- Carries the blade of a folding fin on a float's side. Datum: pivot axis and inner face; x along the fin.
- Pivot: 8 mm shoulder screw, its head seating 12 mm outside the inner face. Under the head, a washer and springs, 18 mm across and 4.95 high together, press with 1,300 N.
- Inside, a friction washer, 34 mm across and 1 mm thick, must turn with the fin on a fixed hub. The hub has two opposite arc grooves, mean radius 11.5, 7.4 wide, 5.5 deep, 108 degrees long between the centres of their round ends, which must end a 90 degree swing.
- Lock at x = 88: M8 thread 11 long, then a 6.4 neck. Closed, its collar clamps arm, cheek and blade to the float's block, with the fin raised or 10 degrees down; at any other angle only the springs hold the fin. Undone, it must stay on the fin.
- Blade and cheek, 7 mm together, held by M4 x 14 screws from inside at x = 130, 240, 350, 460.
- Loads: 100 N sideways at x = 495; 30 N m at the stops.
- River water, sand, sun. 600 yearly, for both sides.

One piece has to be lever, bearing and stop. Acetal, in a UV-stabilised grade, runs on the steel pivot without grease and is milled from two sides.

The worst bending is at the closed lock: 100 N x 407 mm = 40.7 N m. On the 24 x 17 mm beside its hole that is 35 MPa, against about 65; the taper, with its M4 holes, stays under 40. The arm stays 17 mm thick to x = 115, past the lock, then tapers to 13 at x = 265. An eye 32 mm across makes up for the lock's hole. At the pivot the recess takes more than the eye gives back, but the closed lock leaves little bending there.

With the lock undone, the springs hold the arm on its hub only to 1,300 N x 16 mm = 21 N m about the eye's end behind the pivot, or some 40 N outward at the tip, 511 mm away. The arm does not bear the full 100 N that way: close the lock before the float is towed.

A 19 mm recess sinks the springs, on a floor 7 mm thick. Two lugs, 7 mm wide and 6 high, pass through the friction washer into the hub's grooves. They turn the washer and end the swing; 30 N m presses each with 1,300 N, or 37 MPa.

The lock's hole is threaded M8, so the undone screw parks there. The M4 threads are blind, so the outer face stays closed over them. The outline is symmetrical, so one arm fits both sides.

The part in OpenSCAD (millimetres):

```openscad
// Fin arm.

$fn = 96;
eps = 0.01;

lock_span = 88;
hub_t = 12;
pivot_bore = 8.1;
brake_t = 1;
stop_r = 11.5;
lug_w = 7;
lug_h = 6;
lug_span = 20;
arm_l = 495;
arm_w = 25;
arm_t = 13;
arm_eye = 32;
arm_edge = 4;
arm_recess_d = 19;
arm_root_t = 17;
arm_taper = [115, 265];
arm_z = hub_t + brake_t;
spring_h = 1.15;
springs = 3;
spring_washer_t = 1.5;
pivot_head_z = arm_z + arm_t - 1;
spring_z = pivot_head_z - springs * spring_h;
arm_recess_h = arm_z + arm_root_t + spring_washer_t - spring_z;
arm_screws = [130, 240, 350, 460];
fin_screw = 4;
fin_pitch = 0.7;
arm_thread = 9.2;
lock_screw = 8;

// The tap drill.
function core_of(d, pitch) = round((d - pitch + 0.01) * 10) / 10;

// How deep a hole is drilled for a blind thread.
function drilled_for(depth, pitch) = depth + ceil(3 * pitch + 0.2) / 2;

// A blind thread up from z = 0, with its drilled end.
module tapped(d, depth, pitch) {
    translate([0, 0, -eps]) {
        cylinder(d = d, h = depth + eps);
        cylinder(d = core_of(d, pitch), h = drilled_for(depth, pitch) + eps);
    }
}

// Two opposite arcs round the pivot: the arm's lugs.
module stop_arcs(span, width, h) {
    for (turn = [0, 180]) rotate(turn) {
        rotate(-span / 2)
            rotate_extrude(angle = span)
                translate([stop_r - width / 2, 0])
                    square([width, h]);
        for (a = [-span / 2, span / 2])
            rotate(a)
                translate([stop_r, 0, 0])
                    cylinder(d = width, h = h);
    }
}

// Cross-section with rounded top edges, standing on y = 0.
module section(w, h) {
    hull() {
        translate([-w / 2, 0])
            square([w, h - arm_edge]);
        for (side = [-1, 1])
            translate([side * (w / 2 - arm_edge), h - arm_edge])
                circle(arm_edge);
    }
}

// A thin slice across the arm.
module slice(x, h) {
    translate([x, 0, 0])
        rotate([90, 0, 90])
            linear_extrude(eps)
                section(arm_w, h);
}

// A disc with a rounded top edge.
module disc(d, h) {
    rotate_extrude()
        intersection() {
            section(d, h);
            square([d / 2, h]);
        }
}

// The concave corner between an eye and the arm's side, on +x +y.
module web() {
    r = arm_eye / 2;
    y = arm_w / 2 + r;
    x = sqrt(pow(2 * r, 2) - y * y);
    intersection() {
        translate([x, y, 0])
            rotate_extrude()
                translate([r + arm_w / 2, 0])
                    section(arm_w, arm_root_t);
        translate([0, 0, -1])
            linear_extrude(arm_root_t + 2)
                polygon([[0, 0], [x, 0], [x, y]]);
    }
}

module arm_body() {
    hull() {
        slice(0, arm_root_t);
        slice(arm_taper[0], arm_root_t);
    }
    hull() {
        slice(arm_taper[0], arm_root_t);
        slice(arm_taper[1], arm_t);
    }
    hull() {
        slice(arm_taper[1], arm_t);
        translate([arm_l, 0, 0])
            disc(arm_w, arm_t);
    }

    for (x = [0, lock_span])
        translate([x, 0, 0])
            disc(arm_eye, arm_root_t);

    for (side = [0, 1]) mirror([0, side, 0]) {
        web();
        translate([lock_span, 0, 0]) {
            web();
            mirror([1, 0, 0]) web();
        }
    }
}

difference() {
    union() {
        arm_body();
        translate([0, 0, -lug_h])
            stop_arcs(lug_span, lug_w, lug_h + eps);
    }

    translate([0, 0, -1])
        cylinder(d = pivot_bore, h = arm_root_t + 2);
    translate([0, 0, arm_root_t - arm_recess_h])
        cylinder(d = arm_recess_d, h = arm_recess_h + 1);

    // M8, in which the lock is parked
    translate([lock_span, 0, -1])
        cylinder(d = lock_screw, h = arm_root_t + 2);

    for (x = arm_screws)
        translate([x, 0, 0])
            tapped(fin_screw, arm_thread, fin_pitch);
}
```
